The roll hoop of a 2,500 kg machine is a stiff welded bow that drops over the hull. To let it in, there is a gap of nominally 2 mm between each leg and the hull's cheek plate. Fill that gap, so that the bolts don't pull the legs inward.

Each leg is held by two M16 bolts, one 105 mm above the other. The leg's face is 80 mm wide and the cheek's 78 mm. The leg ends 25 mm below the lower bolt, and the cheek 25 mm above the upper one. If the machine rolls over, a leg may press on the cheek with the full weight, 25 kN. The joint stands in the wet. Welding makes the real gap vary, so a fitter picks the thickness. 120 are needed a year at the nominal size.

This is a flat packing piece, so I laser-cut it from 2 mm S235 sheet. Other thicknesses can be cut from the same drawing. Zinc protects it, because paint would creep under the bolts and loosen them.

The shape is a slot with round ends, 56 mm wide, about the two bolts. The width lies well within both faces. The round ends stand out by 3 mm, below the leg and above the cheek, where nothing is in their way. Less the holes, about 7,800 mm² bear, so 25 kN press with only 3 MPa.

The bolts pass through closed 17.5 mm holes. Open slots would let the shim go in with the bolts in place, but it could also work its way out. Here the bolts go in last and keep it for good.

The part in OpenSCAD (millimetres):

```openscad
// Hoop shim, drawn lying flat: the origin is midway between the bolts, x points up on the machine, and z = 0 lies on the cheek.

$fn = 96;

SIDES = [-1, 1];  // lower bolt, upper bolt
CLEAR = 17.5;  // clearance hole for M16, ISO 273
PACK = 2;  // room left where a stiff piece goes into a weldment; a shim, chosen at assembly, fills it
HOOP_FOOT_BOLTS = [670, 775];
SHIM = 56;  // width

span = HOOP_FOOT_BOLTS[1] - HOOP_FOOT_BOLTS[0];

// Round discs at the two bolts.
module at_bolts(diameter) {
    for (s = SIDES)
        translate([s * span / 2, 0])
            circle(d = diameter);
}

linear_extrude(height = PACK)
    difference() {
        hull() at_bolts(SHIM);
        at_bolts(CLEAR);
    }
```
